In a miniature servo gearbox, a 45-tooth wheel and this pinion form one compound gear. The pinion drives the next wheel. Heights are from the gearbox floor.

- Turns freely on a hardened steel spindle of 1.19 mm, at up to 1,500 rpm, greased.
- Drives a 41-tooth wheel 4.05 mm away: module 0.15, 20°, profile shift −0.4, lying from 1.7 to 2.7. The ratio is 41:13.
- Carries its own wheel from 0.8 to 1.4. That wheel has a plain 2.1 mm hole and must not slip.
- Torque at stall: 20 mN m.
- Stands on a rest at 0.8; a steel gear turns above 2.95.
- 3,000 a year.

The pinion is a gear, a bearing and a hub in 2.05 mm of length. Phosphor bronze runs on the steel spindle without a separate bush, and is stronger than brass at the tooth root. It comes as bar with the 13 teeth already cut, so the lathe only has to face it, turn one end down and drill the bore. A round broach sizes the bore last, once the wheel is on, as the pressing can close it and there is only 0.01 mm of play on the spindle.

The teeth have a profile shift of +0.4, which matches the wheel's −0.4, avoids undercut and thickens the root. The root is 1.695 mm across and leaves 0.25 mm round the 1.2 mm bore. Its hollows are rounded, as a sharp corner would start a crack.

Over the lowest 0.6 mm the teeth are turned down to 2.14 mm. They bite into the wheel's 2.1 mm hole and carry the torque like a spline. The full teeth above form the shoulder that the wheel is pressed against. The top ends at 2.85, which leaves 0.1 mm of float.

The model, in CadQuery:

```python
"""Second pinion. Z = 0 is its lower end, 0.8 over the gearbox floor."""

from math import acos, cos, radians, sin, tan
import cadquery as cq

FINE_LEAD_IN = 0.08
REST_H = 0.8


class Gear:
    def __init__(
        self,
        teeth,
        module,
        shift,
        tip_d,
        bottom,  # heights over the gearbox floor
        top,
        thinning=0.008,  # off each tooth, for backlash
        dedendum=1.35,
        undercut=0,
        root_round=0.25,  # the height of the round root, in modules
    ):
        self.teeth = teeth
        self.module = module
        self.shift = shift
        self.tip_d = tip_d
        self.bottom = bottom
        self.top = top
        self.thinning = thinning
        self.dedendum = dedendum
        self.undercut = undercut
        self.root_round = root_round

    @property
    def pitch_d(self):
        return self.teeth * self.module

    @property
    def root_d(self):
        return self.pitch_d + 2 * self.module * (self.shift - self.dedendum)

    @property
    def width(self):
        return self.top - self.bottom


SECOND_WHEEL = Gear(45, 0.15, -0.45, 6.915, REST_H, 1.4, dedendum=1.25, root_round=0.55)
SECOND_PINION = Gear(13, 0.15, 0.4, 2.37, SECOND_WHEEL.top, 2.85, dedendum=1.25, root_round=0.4)
PRESSURE_ANGLE = 20
SECOND_HUB = (2.1, 0.04)
SECOND_BORE = 1.2


def tooth_outline(gear):
    """Involute teeth, the first of them on +X."""
    angle = radians(PRESSURE_ANGLE)
    base, tip, root = gear.pitch_d / 2 * cos(angle), gear.tip_d / 2, gear.root_d / 2
    thickness = gear.module * (radians(90) + 2 * gear.shift * tan(angle)) - gear.thinning
    hollow = root + gear.root_round * gear.module
    foot = max(base, hollow)

    def half(radius):
        roll = acos(min(base / radius, 1))
        return thickness / gear.pitch_d + tan(angle) - angle - tan(roll) + roll

    def at(radius, turn):
        return radius * cos(turn), radius * sin(turn)

    step, neck = radians(360 / gear.teeth), half(foot) - gear.undercut / hollow
    flank = [foot + (tip - foot) * (k / 4) ** 2 for k in range(5)]
    outline = cq.Workplane("XY").moveTo(*at(hollow, -neck))
    for middle in (k * step for k in range(gear.teeth)):
        rise = [at(r, middle - half(r)) for r in flank]
        fall = [at(r, middle + half(r)) for r in reversed(flank)]
        if hollow < foot:
            outline = outline.lineTo(*rise[0])
        outline = (
            outline.threePointArc(rise[1], rise[2])
            .threePointArc(rise[3], rise[4])
            .threePointArc(at(tip, middle), fall[0])
            .threePointArc(fall[1], fall[2])
            .threePointArc(fall[3], fall[4])
        )
        if hollow < foot:
            outline = outline.lineTo(*at(hollow, middle + neck))
        outline = outline.threePointArc(at(root, middle + step / 2), at(hollow, middle + step - neck))
    return outline.close()


gear = SECOND_PINION
its_wheel = SECOND_WHEEL
hub = SECOND_HUB
bore = SECOND_BORE

stub, end, length = sum(hub) / 2, gear.tip_d / 2 - FINE_LEAD_IN, gear.top - its_wheel.bottom
turned = (
    cq.Workplane("XZ")
    .polyline([
        (0, 0),
        (stub - FINE_LEAD_IN, 0),
        (stub, FINE_LEAD_IN),
        (stub, its_wheel.width),
        (end + gear.width, its_wheel.width),
        (end, length),
        (0, length),
    ])
    .close()
    .revolve(360, (0, 0, 0), (0, 1, 0))
)

result = (
    tooth_outline(gear)
    .extrude(length)
    .intersect(turned)
    .faces(">Z")
    .workplane(origin=(0, 0, length))
    .cskHole(bore, bore + 2 * FINE_LEAD_IN, 90)
)
```
